Each foot of a heavy machine track needs a firm seat for levelling on its 350 x 340 x 20 mm floor plate. Take as datum the point midway between two M20 screws 76 mm apart: a jack screw that presses down with up to 20 kN, and a hold-down bolt that must find a grip here to pull the track's foot bar down. The floor plate's centre lies 10 mm from the datum, square to the line of the screws; the plate has a 44 mm window below the bolt, on its own centreline, and an anchor 145 mm from its centre at the middle of each side, under a 37 mm washer. At its lowest the bar lies 20 mm above the plate, and 2400 seats are needed a year for dry indoor floors.

The seat has to bear a screw tip and hold a thread, and it fills a 20 mm gap. A plain piece of 20 mm S235 plate does all three, laser cut and tapped.

The M20 thread goes right through, so the bolt grips over one full diameter, and its tip can run on into the window below. The jack screw's tip presses 20 kN on about 278 mm², or 72 MPa, well below yield, so it needs no hardened insert.

At 220 x 230 mm the pad leaves at least 45 mm of floor plate all round for a fillet weld. The nearest anchor washer clears its edge by 1.5 mm, so it can't grow on that side, and the weld must stop short there. The corners have a 5 mm radius, and tumbling breaks the edges that a fitter's hands meet.

The part in FreeCAD (millimetres):

```python
"""Foot pad."""

import FreeCAD as App
import Part
from FreeCAD import Vector

FOOT_PAD_W = 220
FOOT_PAD_D = 230
FOOT_PAD_T = 20
FOOT_BAR_X = 38

pad = Part.makeBox(FOOT_PAD_W, FOOT_PAD_D, FOOT_PAD_T, Vector(-FOOT_PAD_W / 2, -FOOT_PAD_D / 2, 0))
corners = [e for e in pad.Edges if e.BoundBox.ZLength > FOOT_PAD_T / 2]
pad = pad.makeFillet(5, corners)

hole = Part.makeCylinder(20 / 2, FOOT_PAD_T, Vector(FOOT_BAR_X, 0, 0))

result = pad.cut(hole)
Part.show(result)
```
